- Closes the left end of a bench syringe pump's case. It also carries the power supply and that side of the base.
- Datum: the bench, below the drive's centre line, at the cover's left end.
- Cover: 1.52 mm steel. Its outside runs up the rear wall, 67 mm behind centre, to a deck 71 high. From 67 in front it slopes to 31.5 high at 81.4, then to 24.4 high at 163. Outside radii are 5 at the deck, 3.5 at the foot of the slope and 18 at the nose.
- Base: its top is 7.5 mm up. M3 screws come through it 11 mm in from the end, at 135 and 45 in front and 50 behind.
- Supply: 170 g, with M3 threads 39 mm up, at 24.5 in front and 30.5 behind.
- Load: 4.3 kg pump; on two diagonal feet, 21 N each.
- Splashes, 70% ethanol.
- 600 a year.

The wall has to fill the end of a steel cover and hold a base and a supply. I cut it from the same 1.52 mm DC01 as the cover, so the weld joins two equal thicknesses. Laser and brake need no tool of their own at 600 a year. Powder coat follows the welding, since the heat would burn it off.

- **Outline:** it follows the inside of the cover with a gap of 0.2 mm all round, which puts it 1.72 mm in from the cover's outside. The wall goes in until its outer face is flush with the cover's edge. With no gap, scatter in the cover's four folds could jam it. The weld bridges the gap.
- **Flange:** one bend of 1.5 mm inside radius turns the lower edge inward, 18 mm wide. Its underside lies 7.52 mm above the bench, on the base.
- **Base screws:** three 4.2 mm holes take M3 clinch nuts, because 1.52 mm of sheet is too thin for a lasting M3 thread. Their edges stay 5.9 mm from the bend, so bending doesn't pull them oval.
- **Supply:** two 3.4 mm holes pass its M3 screws from outside.

CAD program (OpenSCAD, mm):

```openscad
// Left cheek.

$fn = 96;

CASE_W = 280;
SHEET = 1.52;
WELD_GAP = 0.2;  // to the cover, for scatter in its folds
BEND_R = 3.5;
FLANGE_R = 1.5;
FOOT_H = 6;
DECK_Z = 71;
DECK_HALF = 67;
RISER_ANGLE = 70;
STEP_Z = 31.5;
PANEL_ANGLE = 5;
NOSE_Y = -163;
NOSE_R = 18;
STEP_Y = -DECK_HALF - (DECK_Z - STEP_Z) / tan(RISER_ANGLE);
FLANGE_Z = FOOT_H + SHEET;
FLANGE_W = 18;  // cheek flanges
FLANGE_YS = [-160, 64];
FOOT_X = 129;
FOOT_YS = [-135, 50];
BASE_SCREW_Y = -45;
CLEAR_M3 = 3.4;
CLINCH_HOLE = 4.2;
SUPPLY_Y = 3;
SUPPLY_Z = 39;
SUPPLY_HOLES = 55;

knee = FLANGE_R + SHEET;
eps = 0.01;

// A rectangle between two x and two y.
module box(xs, ys) {
    translate([xs[0], ys[0]]) square([xs[1] - xs[0], ys[1] - ys[0]]);
}

function unit(v) = v / norm(v);

// The points of corner c, rounded with radius r, between its neighbours p and n
// in a counterclockwise outline.
function corner(p, c, n, r) =
    r == 0 ? [c] :
    let (
        u = unit(p - c),
        v = unit(n - c),
        half = acos(u * v) / 2,
        centre = c + unit(u + v) * r / sin(half),
        middle = atan2(c[1] - centre[1], c[0] - centre[0]),
        turn = sign(u[1] * v[0] - u[0] * v[1]) * (90 - half),
        steps = $fn / 4
    )
    [for (i = [0:steps])
        let (a = middle + turn * (2 * i / steps - 1))
        centre + r * [cos(a), sin(a)]];

// The side view of the case, inset from its outside and cut off at the height low.
module case_section(inset, low) {
    nose_z = STEP_Z - (STEP_Y - NOSE_Y) * tan(PANEL_ANGLE);
    points = [
        [DECK_HALF, -20],
        [DECK_HALF, DECK_Z],
        [-DECK_HALF, DECK_Z],
        [STEP_Y, STEP_Z],
        [NOSE_Y, nose_z],
        [NOSE_Y, -20]
    ];
    radii = [0, BEND_R + SHEET, BEND_R + SHEET, BEND_R, NOSE_R, 0];
    count = len(points);
    intersection() {
        offset(delta = -inset)
            polygon([
                for (i = [0:count - 1])
                    each corner(points[(i + count - 1) % count], points[i], points[(i + 1) % count], radii[i])
            ]);
        box([-200, 100], [low, 100]);
    }
}

module wall() {
    rotate([90, 0, 90])
        linear_extrude(SHEET)
            difference() {
                case_section(SHEET + WELD_GAP, FLANGE_Z + knee);
                for (y = [-SUPPLY_HOLES / 2, SUPPLY_HOLES / 2])
                    translate([SUPPLY_Y + y, SUPPLY_Z])
                        circle(d = CLEAR_M3);  // for the supply
            }
}

module flange() {
    translate([0, FLANGE_YS[1], 0])
        rotate([90, 0, 0])
            linear_extrude(FLANGE_YS[1] - FLANGE_YS[0]) {
                intersection() {
                    translate([knee, FLANGE_Z + knee])
                        difference() {
                            circle(knee);
                            circle(FLANGE_R);
                        }
                    box([0, knee], [FLANGE_Z, FLANGE_Z + knee]);
                }
                box([knee, FLANGE_W], [FLANGE_Z, FLANGE_Z + SHEET]);
                // overlap with the wall
                box([0, SHEET], [FLANGE_Z + knee, FLANGE_Z + knee + eps]);
            }
}

difference() {
    union() {
        wall();
        flange();
    }
    for (y = concat(FOOT_YS, [BASE_SCREW_Y]))
        translate([CASE_W / 2 - FOOT_X, y, FLANGE_Z - eps])
            cylinder(d = CLINCH_HOLE, h = SHEET + 2 * eps);
}
```
